On one side of a toy's spring motor, a turning eccentric has to move a pin up and down. This part links the two. Datum: the eccentric's shaft; first number to the rear, second up.

- The eccentric is acetal, 5.6 mm across, with 1.5 mm throw. Its flange leaves 1.75 mm between itself and the motor case, and sweeps 5.2 mm round the shaft.
- The case has two guide studs, 1.8 mm across, at (4.7, 7.4) and (4.7, -7.5).
- The motor's winding shaft, 1.5 mm across, comes out of the same side of the case at (1.3, 7.4). The part must pass it.
- The driven pin is 2.4 mm across and points to the rear, from 2.2 to 4.4. At mid stroke it is 12.8 mm below the shaft. It also shifts sideways by about 0.6 mm as it swings: its axis lies 0.7 to 1.35 mm out from the case's side.
- The motor is lowered onto the pin blind.
- Push: about 1.5 N at mid stroke, twice a second, greased.
- Make 300,000 a year.

Only the vertical part of the eccentric's motion is wanted. The window is therefore 5.68 mm high, a close fit, but 8.9 mm long, so that the eccentric can travel 1.5 mm fore and aft with 0.15 mm to spare.

A bar beside the window has two upright slots, 1.88 mm wide, for the studs. They lie 15 mm apart, and this keeps the plate from tilting under a push that acts off the bar's line. The plate is 1.5 mm thick to run under the flange.

Below the flange's sweep there is more room, and the foot thickens to 2.4 mm. The pin then stays in its jaws as it shifts sideways. The jaws are 2.48 mm apart, open to the front, and flare widely at the mouth so that they find the pin during blind assembly.

It is moulded in PA6, because acetal on acetal wears badly. Window and slots have lead-ins.

The model, in FreeCAD:

```python
"""Leg slider, at mid stroke. The driven pin, which stands on the toy's hip rocker, lies in the flared jaws of its foot.

X is to the rear, Y up and Z out from the case, with 0 on the face toward the case. The origin is on the
winding shaft; the eccentric's shaft, the brief's datum, is at OUTPUT_AT, which is (-1.3, -7.4).
"""

import math
import FreeCAD as App
import Part
from FreeCAD import Vector

SIDE_PLAY = 0.08  # on each face of the hip rocker
LEAD = 0.3  # lead-in of pegs and holes
FORK_LEAD = 0.6  # lead-in of forks and slots
CLEAR = 0.3  # between the pin's tip and the floor of the jaws
GAP = 0.15  # between pieces that pass each other
HIP = (11.2, 0)
THIGH_THICK = 4.2
LEG_PLANE = -SIDE_PLAY - THIGH_THICK / 2
PIN_LEAD = 0.2
HIP_ROCKER = (0, -2.4)
HIP_ROCKER_R = 7.35
HIP_KNUCKLE = 2.4
HIP_PIN_LENGTH = 2.2
MOTOR_AT = (0, 19.3, -3.4)
BORE_PLAY = 0.08
MODULE = 0.3
DRIVE_TEETH = 40
OUTPUT_TEETH = 10
TRAIN_ANGLES = (-100, -40, -147, 36)  # from each shaft to the next
THROW = 1.5
ECCENTRIC_D = 5.6
SLIDER_THICK, SLIDER_FRAME, SLIDER_RAIL, SLIDER_SILL, STUD, STUD_X, STUD_YS = 1.5, 1.3, 1.9, 2.6, 1.8, 3.4, (0, -14.9)
FOOT, FOOT_THICK = (5.2, 7), 2.4  # of the leg slider


def sin(degrees):
    return math.sin(math.radians(degrees))


def cos(degrees):
    return math.cos(math.radians(degrees))


def polar(radius, angle, start=(0, 0)):
    return (start[0] + radius * cos(angle), start[1] + radius * sin(angle))


def heading(a, b):
    return math.degrees(math.atan2(b[1] - a[1], b[0] - a[0]))


HIP_LINE = heading(HIP_ROCKER, HIP)
HIP_PIN_MID = math.sqrt(HIP_ROCKER_R**2 - (THROW / cos(HIP_LINE)) ** 2) * sin(HIP_LINE)  # above the rocker's pivot
OUTPUT_AT = polar(MODULE * (DRIVE_TEETH + OUTPUT_TEETH) / 2, TRAIN_ANGLES[0])


def bar(a, b, width, z=0):
    """The outline of a round-ended bar or slot from a to b, at height z."""
    turn = math.radians(heading(a, b))
    quarter = math.pi / 2
    up = Vector(0, 0, 1)
    head = Part.ArcOfCircle(Part.Circle(Vector(b[0], b[1], z), up, width / 2), turn - quarter, turn + quarter)
    tail = Part.ArcOfCircle(Part.Circle(Vector(a[0], a[1], z), up, width / 2), turn + quarter, turn + 3 * quarter)
    sides = Part.LineSegment(head.EndPoint, tail.StartPoint), Part.LineSegment(tail.EndPoint, head.StartPoint)
    return Part.Wire([curve.toShape() for curve in (head, sides[0], tail, sides[1])])


def rounded_box(corner, length, width, height, radius):
    """A box from its low corner, with its upright edges rounded."""
    box = Part.makeBox(length, width, height, corner)
    return box.makeFillet(radius, [e for e in box.Edges if e.BoundBox.ZLength > height / 2])


def slot(angle, near, far, width, mouth, end, lead):
    """The steel for a slot from near to far along angle, with a lead-in at its mouth."""
    ends = polar(near, angle), polar(far, angle)
    throat = mouth + math.copysign(lead, end - mouth)
    inner = bar(*ends, width, throat)
    flare = Part.makeLoft([bar(*ends, width + 2 * lead, mouth), inner], True, True)
    return flare.fuse(Part.Face(inner).extrude(Vector(0, 0, end - throat)))


HIP_PIN_TIP = LEG_PLANE - THIGH_THICK / 2 - HIP_PIN_LENGTH
WINDOW = (ECCENTRIC_D + 2 * THROW + 2 * GAP, ECCENTRIC_D + BORE_PLAY)
SLOT_WIDTH = STUD + BORE_PLAY
BAR_WIDTH = SLOT_WIDTH + 2 * SLIDER_FRAME


def slider(lowest):
    """The frame round the eccentric, on a bar that reaches down to lowest and runs on two studs."""
    corner = Vector(OUTPUT_AT[0] - WINDOW[0] / 2 - SLIDER_FRAME, OUTPUT_AT[1] - WINDOW[1] / 2 - SLIDER_SILL, 0)
    frame = rounded_box(corner, WINDOW[0] + 2 * SLIDER_FRAME, WINDOW[1] + SLIDER_RAIL + SLIDER_SILL, SLIDER_THICK, 3)
    outline = bar((STUD_X, lowest), (STUD_X, STUD_YS[0] + THROW + 0.1), BAR_WIDTH)
    return frame.fuse(Part.Face(outline).extrude(Vector(0, 0, SLIDER_THICK))).removeSplitter()


def slider_openings():
    """The window, with its lead-in on the outer side, and the two slots, with theirs on the side of the case."""
    reach = (WINDOW[0] - WINDOW[1]) / 2
    window = slot(0, -reach, reach, WINDOW[1], SLIDER_THICK, 0, LEAD).translated(Vector(*OUTPUT_AT, 0))
    stud_slot = slot(90, -THROW - GAP, THROW + GAP, SLOT_WIDTH, 0, FOOT_THICK, PIN_LEAD)
    return [window, *(stud_slot.translated(Vector(STUD_X, y, 0)) for y in STUD_YS)]


pin, front = HIP_ROCKER[1] + HIP_PIN_MID - MOTOR_AT[1], STUD_X - BAR_WIDTH / 2
half, floor = (HIP_KNUCKLE + BORE_PLAY) / 2, MOTOR_AT[2] - HIP_PIN_TIP + CLEAR

foot = rounded_box(Vector(front, pin - FOOT[1] / 2, 0), *FOOT, FOOT_THICK, 0.5)
part = slider(pin).fuse(foot).removeSplitter()

jaw = [(floor, half - LEAD), (floor - LEAD, half), (front + FORK_LEAD, half), (front - 1, half + FORK_LEAD + 1)]
points = [Vector(x, pin + y, 0) for x, y in jaw] + [Vector(x, pin - y, 0) for x, y in reversed(jaw)]
jaws = Part.Face(Part.makePolygon(points + points[:1])).extrude(Vector(0, 0, FOOT_THICK))
part = part.cut(jaws)

for opening in slider_openings():
    part = part.cut(opening)

result = part.removeSplitter()
Part.show(result)
```
